Behind the front cover of an outdoor charger sits a plastic frame that forms the breaker's window. This seal keeps rain out between the two. Datum: window centre, seen from the front, mm.

- Cover's opening: 85 × 90, with hinge notches that reach out to x ±42.7 and up to y 62.
- Frame's flange: 96 × 119, corner radius 8, centred at y 8.5.
- Gap between flange and cover: 1.0, opening to about 1.12 between screws.
- Screw bosses 6.5 across at (±21, −56.5), (±21, 73.5), (±52, −18.5) and (±52, 35.5): keep clear of them.
- Eight 2.9 mm screws in plastic hold the frame, and both mouldings bow easily.
- IP54; pressed once and left for years.
- One per charger, 20,000 a year.

The gap is small and the walls are weak, so closed-cell EPDM foam suits better than solid rubber. A 1.5 mm sheet pressed to 1.0 mm is squeezed by 33%, and still by 25% where the gap opens to 1.12 mm.

The ring follows the flange outside, 96 × 119 mm. Its hole is 87 × 110 mm, which passes the hinge notches by 0.8 mm at the sides and 1.5 mm at the top. That leaves a band 4.5 mm wide, inside all eight bosses, so no screw pierces the seal.

Its area is about 1,800 mm². At some 50 kPa it pushes with 90 N, or 11 N a screw.

A steel-rule die cuts it from sheet. The band is wide enough to strip from the die without tearing.

The model, in CadQuery:

```python
"""Window gasket. The origin is the ring's own middle, at y 8.5 from the window's centre."""

import cadquery as cq

FLANGE = (96, 119, 8)
GASKET_T = 1.5


def rounded(size):
    """A gasket-thick plate with rounded corners (width, height, corner radius)."""
    return (
        cq.Workplane("XY")
        .rect(size[0], size[1])
        .extrude(GASKET_T)
        .edges("|Z")
        .fillet(size[2])
    )


gasket = rounded(FLANGE).cut(rounded((FLANGE[0] - 9, FLANGE[1] - 9, 3)))

result = gasket
```
